A swept-wing drone has a carbon sleeve in each inner wing, and something has to join the two across the fuselage. That is your part.

- Both sleeves have a 20.1 mm bore.
- Their axes lie in one plane and meet on the centre line, each swept 23° aft.
- Each sleeve's mouth is 35 mm from the meeting point, measured along its axis. The bore is free for at least 150 mm beyond that.
- Nothing may stand between the mouths that is thicker than the sleeves, 22 mm.

In a 3 g gust the joint bends with 57 N m, and both wings depend on it. It is permanent, stays dry, and sees -10 to 40 °C. We build 60 aircraft a year.

Two round bores at a fixed angle ask for a round part with one bend. A milled joint would waste most of its block, so I bend a 20 x 2 mm tube of 6061 through 46°, twice the sweep, while it is in the softer T4 temper, and then age it to T6. In a 20.1 mm bore it leaves 0.05 mm all round for glue.

The centre-line radius is 80 mm. The bend then ends 80 x tan 23° = 34 mm from the meeting point, just before the sleeves begin at 35 mm. A larger radius would carry the curve into their mouths. The straight legs are 80 mm long, so 79 mm of each is glued.

The tube's section modulus is 464 mm³, and 57 N m gives 123 MPa, under half of the alloy's yield.

The bend is the risk: the outer wall stretches by 10/80, or 12.5%. In T6 the tube would break at about 12%, so it must not be bent in that temper; T4 stretches by about 20%. Ageing after the bend, about 8 hours at 175 °C, gives the strength of T6. Each bend is inspected for cracks before it is bonded.

CAD program (FreeCAD, mm):

```python
"""Spar knuckle. A bent tube that joins the two sleeves; its origin is where their lines meet."""

import math
import FreeCAD as App
import Part
from FreeCAD import Vector

LEFT, RIGHT = 1, -1
SIDES = (LEFT, RIGHT)
SPAR_SWEEP = 23
KNUCKLE_D, KNUCKLE_WALL, KNUCKLE_BEND, KNUCKLE_LEG = 20, 2, 80, 80


def tan(angle):
    return math.tan(math.radians(angle))


def cos(angle):
    return math.cos(math.radians(angle))


def sin(angle):
    return math.sin(math.radians(angle))


tangent = KNUCKLE_BEND * tan(SPAR_SWEEP)
left, right = (Vector(side * cos(SPAR_SWEEP), sin(SPAR_SWEEP), 0) for side in SIDES)
start = right * (tangent + KNUCKLE_LEG)
middle = Vector(0, KNUCKLE_BEND / cos(SPAR_SWEEP) - KNUCKLE_BEND, 0)
path = Part.Wire([
    Part.LineSegment(start, right * tangent).toShape(),
    Part.Arc(right * tangent, middle, left * tangent).toShape(),
    Part.LineSegment(left * tangent, left * (tangent + KNUCKLE_LEG)).toShape(),
])


def rod(radius):
    profile = Part.Wire([Part.makeCircle(radius, start, right * -1)])
    return path.makePipeShell([profile], True, False)


knuckle = rod(KNUCKLE_D / 2).cut(rod(KNUCKLE_D / 2 - KNUCKLE_WALL))

result = knuckle
Part.show(result)
```
